- The foot of a mobile robot's console column. It ties an upright aluminium box section to the deck and holds the column's thin cover; 40 a year.
- Datum: the box section's axis on the deck; x forward, z up.
- Box section: 80 along x, 40 across, welded on. Cables pass up through its middle, from a 56 x 28 slot in the deck.
- M8 threads in the deck: x -32, y ±38, into chassis posts; x +56, y ±32, into the deck plate.
- Cover: inner faces 146 apart, straight from x -122 to +30, then a half round of 73 radius ahead. M5 screws come in from both sides at x -111, -50 and +14, z 55.
- Load: a person pushes the console backward with 300 N, 865 mm above the deck.
- Indoors.

The push makes 260 N m at the deck. I use one piece of 5 mm 5052, laser cut and folded to a U: its floor takes the box section and the bolts, its sides the cover. It welds well to the aluminium section, and 5 mm gives M5 six turns of thread, so the sides need no nuts.

The U is 146 wide outside, to fill the cover, and 67 high. It runs from x -119 to +22, which takes in all the side screws. Ahead of it a tongue, 96 wide, reaches x +70 inside the cover's half round and carries the front bolts.

The shoe tips about its rear edge, 175 mm behind those bolts, so each pulls about 600 N. They stand 16 mm ahead of the welded section: 19 N m on a 96 x 5 floor, or 48 MPa. Welding softens 5052 to some 90, so this is the place to watch.

The model, in build123d:

```python
"""Column shoe. X counts from the robot's origin, so the box section's axis stands at x = 544; z = 0 is the deck."""

from build123d import *

PANEL_TOP = 322
SKIN = 2
DECK_T = 8
DECK_Z = PANEL_TOP + DECK_T
AXLE_X = 66
END_TUBE = 446
COLUMN_POSTS = [(AXLE_X + END_TUBE, s * 38) for s in (1, -1)]
COLUMN_R = 75
COLUMN_BACK = 502
COLUMN_SCREWS = [(x, 385) for x in (433, 494, 558)]
SPINE = (80, 40)
SPINE_X = COLUMN_BACK + SKIN + SPINE[0] / 2
SHOE_T, SHOE_R, SHOE_X, SHOE_H, SHOE_TONGUE, SHOE_BOLTS, SPINE_WAY = 5, 6.5, (425, 566), 67, (614, 48), [(600, 32), (600, -32)], (56, 28)
PASS = {3: 3.4, 4: 4.5, 5: 5.5, 6: 6.6, 8: 9}
X, Y, Z = Vector(1, 0, 0), Vector(0, 1, 0), Vector(0, 0, 1)
UP = (Align.CENTER, Align.CENTER, Align.MIN)
CUT = Mode.SUBTRACT


def outline(*corners):
    """A face through corners (x, y) or (x, y, radius)."""
    with BuildSketch(mode=Mode.PRIVATE) as face:
        Polygon(*[c[:2] for c in corners], align=None)
        for x, y, r in [c for c in corners if len(c) == 3 and c[2]]:
            fillet(face.vertices().sort_by_distance((x, y, 0))[0], r)
    return face.sketch


def slot(length, width, x=0, y=0, angle=0):
    with BuildSketch(mode=Mode.PRIVATE) as face:
        with Locations((x, y)):
            SlotOverall(length, width, rotation=angle)
    return face.sketch


def folded(t, r, *path):
    """The section of a bent sheet that lies t to the left of path; r is the inner radius of its bends."""
    points = [Vector(*p) for p in path]
    ways = [(b - a).normalized() for a, b in zip(points, points[1:])]
    right, left = [], []
    for p, a, b in zip(points, [ways[0], *ways], [*ways, ways[-1]]):
        q, turn = p + Z.cross(a + b) * t / (1 + a.dot(b)), a.cross(b).Z
        radii = (0, 0) if abs(turn) < 1e-9 else (r + t, r) if turn > 0 else (r, r + t)
        right.append((p.X, p.Y, radii[0]))
        left.append((q.X, q.Y, radii[1]))
    return outline(*right, *left[::-1])


def prism(face, axis, start, end, mode=Mode.ADD):
    """Extrudes a sketch along an axis. Its coordinates are (y, z) for X, (x, z) for Y and (x, y) for Z."""
    plane = Plane.YZ.offset(start) if axis is X else Plane.XZ.offset(-start) if axis is Y else Plane.XY.offset(start)
    extrude(plane * face, amount=abs(end - start), dir=axis if end > start else -axis, mode=mode)


def facing(point, way):
    """The place at point whose Z points along way."""
    return Location(Plane(point, z_dir=way))


def holes(points, way, d, depth, sink=0):
    """Holes that start at points and run along way; sink is the width of a 90 degree countersink."""
    with Locations(*[facing(p, way) for p in points]):
        Cylinder(d / 2, depth, align=UP, mode=CUT)
        if sink:
            Cone(sink / 2, d / 2, (sink - d) / 2, align=UP, mode=CUT)


def level(points, z):
    return [(x, y, z) for x, y in points]


y, (tip, half) = COLUMN_R - SKIN, SHOE_TONGUE
with BuildPart() as part:
    prism(folded(SHOE_T, SHOE_R, (-y, SHOE_H), (-y, 0), (y, 0), (y, SHOE_H)), X, *SHOE_X)
    prism(outline((SHOE_X[1], -half), (tip, -half, 10), (tip, half, 10), (SHOE_X[1], half)), Z, 0, SHOE_T)
    prism(slot(*SPINE_WAY, SPINE_X), Z, 0, SHOE_T, CUT)
    holes(level(COLUMN_POSTS + SHOE_BOLTS, 0), Z, PASS[8], SHOE_T)
    holes([(x, -y, z - DECK_Z) for x, z in COLUMN_SCREWS], Y, 5, 2 * y)

result = part.part
```
